The deck of a small robot has an opening through which a connector rises to the computer above. The rest of the opening must be closed, so that screws and fingers stay out. Measure in mm from the opening's middle, y toward the tail.

1. Opening: 65 x 33 with 4 mm corners, in a flat plastic deck.
2. Connector: a shroud of 31 x 15 at (0, 3) that stands through the deck and floats 1 mm each way. It must keep that freedom.
3. Two 7 mm metal spigots at (±38, −4) end 3 mm above the deck. Washers 12 mm across are tightened onto them.
4. No load beyond a finger; dry indoor use.
5. It should need no screws of its own. 100 a year.

The spigots and washers are already there, so the cover can use them. It is a flat plate of 3 mm ABS, laser-cut with no tool and nothing to fold. At 3 mm its top is level with the spigots' ends: the washers tighten on metal and merely keep the plate from lifting.

The main field is 71 x 39 mm and overlaps the opening by 3 mm all round. The spigots reach beyond it, so a bar with round ends runs across the plate and forms an ear at each side. Each ear has a 6.5 mm radius round a 7.5 mm hole, which leaves 2.75 mm of plastic and lies mostly under the washer.

The connector's window is 34 x 18 mm with 0.5 mm corners. That is 1.5 mm of room on every side. A window of 33 x 17 mm would give 1 mm, exactly the connector's float, and leave nothing for the plate's own play. The 7.5 mm holes let the plate shift 0.25 mm on the 7 mm spigots, and the connector would then have only 0.75 mm on one side and miss need 2 by 0.25 mm. With 1.5 mm of room, the same shift leaves it 1.25 mm. The gap along a side is still 2.75 mm at most, too narrow for an M3 screw. With the connector pushed away from a corner, a 3.1 mm pin would pass there: an M3 screw's shank can slip in, but its 5.7 mm button head keeps it from falling through.

The model, in build123d:

```python
"""Accessory cover. The origin is 65 mm from the opening's middle, toward the nose; y points to the tail, and z = 0 is the deck's top."""

from build123d import *

SIDES = (1, -1)
DECK_X, DECK_ROWS = 38, (-116, -46, -8, 61)
NOSE_ROW, SPARE_ROW, MID_ROW, REAR_ROW = DECK_ROWS
PORT_Y = 65
PORT_R = 4
SPIGOT_HOLE = 7.5
COVER_T = 3
COVER, COVER_EAR = (71, 39), 6.5
DOCK_Y = 68
DOCK_SHROUD = (31, 15)
DOCK_WINDOW = 1.5  # room on every side: 1 for the connector's float, 0.25 for the plate's play on the spigots, and 0.25 to spare
STRAP_STUDS = [(s * DECK_X, REAR_ROW) for s in SIDES]

with BuildPart() as cover:
    with BuildSketch():
        with Locations((0, PORT_Y)):
            RectangleRounded(*COVER, PORT_R)
        with Locations((0, REAR_ROW)):
            SlotCenterToCenter(2 * DECK_X, 2 * COVER_EAR)
        with Locations(*STRAP_STUDS):
            Circle(SPIGOT_HOLE / 2, mode=Mode.SUBTRACT)
        with Locations((0, DOCK_Y)):
            RectangleRounded(*(side + 2 * DOCK_WINDOW for side in DOCK_SHROUD), 0.5, mode=Mode.SUBTRACT)
    extrude(amount=COVER_T)

result = cover.part
```
